A hand-driven press in an instrument's lid pushes down on tubes with 120 N, and this part takes the reaction. The datum is the press axis and the level face on which a 30 mm thrust washer bears from below. The spindle is 16 mm and turns in a plastic bush of 18 mm outside diameter, whose 1 mm flange lies on top. A rotating ring starts 4.3 mm above the datum face. Two shoulder screws with M5 threads hang below at y ±79 and guide the press. The lid's shell stands on top and is screwed from below with 2.9 mm screws at x ±20, y ±81. The part fits between the sides of a steel frame, 184 mm apart, and M4 screws enter from outside at x ±20, 38 mm below the datum face. 800 a year.

The load hangs in the middle of a 184 mm span, and there is only 3.3 mm of height between the thrust washer and the bush's flange. That decides the sheet: 3.04 mm DC01 steel.

At the middle the bridge is 60 mm wide, less the 18 mm bush hole. Bending is 120 N x 181 mm / 4 = 5,430 N mm on 64.7 mm³, or 84 MPa. In 1.9 mm sheet it would be about 215 MPa, above the 140 MPa at which this steel may start to yield.

Both ends fold down into legs 48 mm high, which reach the frame's screws. Clinch nuts in the legs take M4, because nobody can hold a loose nut inside the lid.

The bush's seat is reamed after bending so that the spindle stands true, and the guide holes are tapped M5. Laser and brake need no tooling of their own, and zinc keeps off rust.

CAD program (CadQuery, mm):

```python
"""Spindle bridge, drawn where it sits in the instrument: the press axis is at x = 348, y = 0, and the thrust washer's face at z = 236."""

import cadquery as cq

THICK = 3.04
CLEAR_M3 = 3.4
PRESS_M4 = 5.4
BLOCK_X = 348
CARRIER_Y = 92
BRIDGE_W, BRIDGE_Z, BRIDGE_SCREW = 60, 236, (20, 198)
SHELL_SCREWS = [(BLOCK_X + x, y) for x in (-20, 20) for y in (-81, 81)]
PLATE_GUIDE_Y = 79
SPINDLE_D = 16
SIDES = (-1, 1)

BRIDGE_SCREWS = [(BLOCK_X + s * BRIDGE_SCREW[0], BRIDGE_SCREW[1]) for s in SIDES]
PLATE_GUIDES = [(BLOCK_X, s * PLATE_GUIDE_Y) for s in SIDES]

top, foot = BRIDGE_Z + THICK, BRIDGE_SCREW[1] - 7

inside = (
    cq.Workplane("XY", origin=(BLOCK_X, 0, foot))
    .box(BRIDGE_W, 2 * (CARRIER_Y - THICK), BRIDGE_Z - foot, centered=(True, True, False))
    .edges("|X and >Z")
    .fillet(THICK)
)
bridge = (
    cq.Workplane("XY", origin=(BLOCK_X, 0, foot))
    .box(BRIDGE_W, 2 * CARRIER_Y, top - foot, centered=(True, True, False))
    .edges("|X and >Z")
    .fillet(2 * THICK)
    .cut(inside)
)

bridge = (
    bridge.copyWorkplane(cq.Workplane("XY", origin=(0, 0, top)))
    .pushPoints([(BLOCK_X, 0)])
    .hole(SPINDLE_D + 2)
    .pushPoints(PLATE_GUIDES)
    .hole(5)
    .pushPoints(SHELL_SCREWS)
    .hole(CLEAR_M3)
    .copyWorkplane(cq.Workplane("XZ", origin=(0, -CARRIER_Y, 0)))
    .pushPoints(BRIDGE_SCREWS)
    .hole(PRESS_M4)
)

result = bridge
```
